- Carries every other panel of a desk-top box, and takes half of a 150 N blow on the lid. Two a year, left and right.
- Datum: lower front corner, x rearward, z up. All panels are 3 mm thick and can have tabs.
- Floor: z 0 to 3, x 0 to 160.
- Shelf: z 69 to 72, x 3 to 157.
- Front panel: x 0 to 3, z 49 to 96.
- Control panel: outer face on the slope from (0, 96) to (33, 125), from 2.3 to 42.6 mm up it.
- Top plate: z 122 to 125, x 34 to 157.
- Rear wall: x 157 to 160, z 3 to 125.
- The button's flange, 123 mm across and centred at x 95.5, rests on the top edge.
- The control panel and top plate must come off again; the others stay.

The panels' outer faces give the outline: upright front, slope, level top. I cut it from 3 mm acrylic on the laser. A flat profile has no hand, so one drawing serves left and right.

Each panel's 14 mm tabs get notches 14.2 mm long. There are five along the floor, four at the top, four at the rear and one each for front panel and control panel. These are 3 mm deep, so the panels lie flush with the wall's edges. At the top and on the slope they are open outward, and those two panels lift off.

The shelf lies in mid-wall, so it gets five closed slots, 3.2 mm high. They hold it both up and down.

The slots also weaken the wall. At their level, with the front panel's notch, 160 − 3 − 5 × 14.2 = 86 mm is left, and 75 N over 86 × 3 mm² is 0.3 MPa. The blow doesn't ask for thicker sheet.

CAD program (CadQuery, mm):

```python
"""Side wall, drawn flat from the lower front corner: x runs rearward, y is the brief's z, and the thickness lies along z."""

import math
import cadquery as cq

DEPTH = 160
HEIGHT = 125
SHEET = 3
FRONT_TOP = 96
SLOPE_RUN = 33
SLOPE = math.degrees(math.atan2(HEIGHT - FRONT_TOP, SLOPE_RUN))
SHELF_Z = 69
FINGER, FINGER_PITCH, FINGER_PLAY = 14, 32, 0.2
NOTCH = FINGER + FINGER_PLAY
FLOOR_FINGERS = [FINGER / 2 + k * (DEPTH - FINGER) / 4 for k in range(5)]
SHELF_FINGERS = [20 + k * FINGER_PITCH for k in range(5)]
TOP_FINGERS = [SLOPE_RUN + FINGER / 2 + k * FINGER_PITCH for k in range(4)]
REAR_FINGERS = [23.5 + k * FINGER_PITCH for k in range(4)]
FRONT_FINGER, PANEL_FINGER = 72.5, 22.5  # one a side, midway along each panel

wall = (
    cq.Workplane("XY")
    .polyline([(0, 0), (DEPTH, 0), (DEPTH, HEIGHT), (SLOPE_RUN, HEIGHT), (0, FRONT_TOP)])
    .close()
    .extrude(SHEET)
    .pushPoints([(x, 0) for x in FLOOR_FINGERS] + [(x, HEIGHT) for x in TOP_FINGERS])
    .rect(NOTCH, 2 * SHEET)
    .cutThruAll()
    .pushPoints([(0, FRONT_FINGER)] + [(DEPTH, z) for z in REAR_FINGERS])
    .rect(2 * SHEET, NOTCH)
    .cutThruAll()
    .pushPoints([(x, SHELF_Z + (SHEET + FINGER_PLAY) / 2) for x in SHELF_FINGERS])
    .rect(NOTCH, SHEET + FINGER_PLAY)
    .cutThruAll()
)

panel_notch = (
    cq.Workplane("XY", origin=(0, FRONT_TOP, 0))
    .transformed(rotate=(0, 0, SLOPE))
    .center(PANEL_FINGER, 0)
    .rect(NOTCH, 2 * SHEET)
    .extrude(SHEET)
)

result = wall.cut(panel_notch)
```
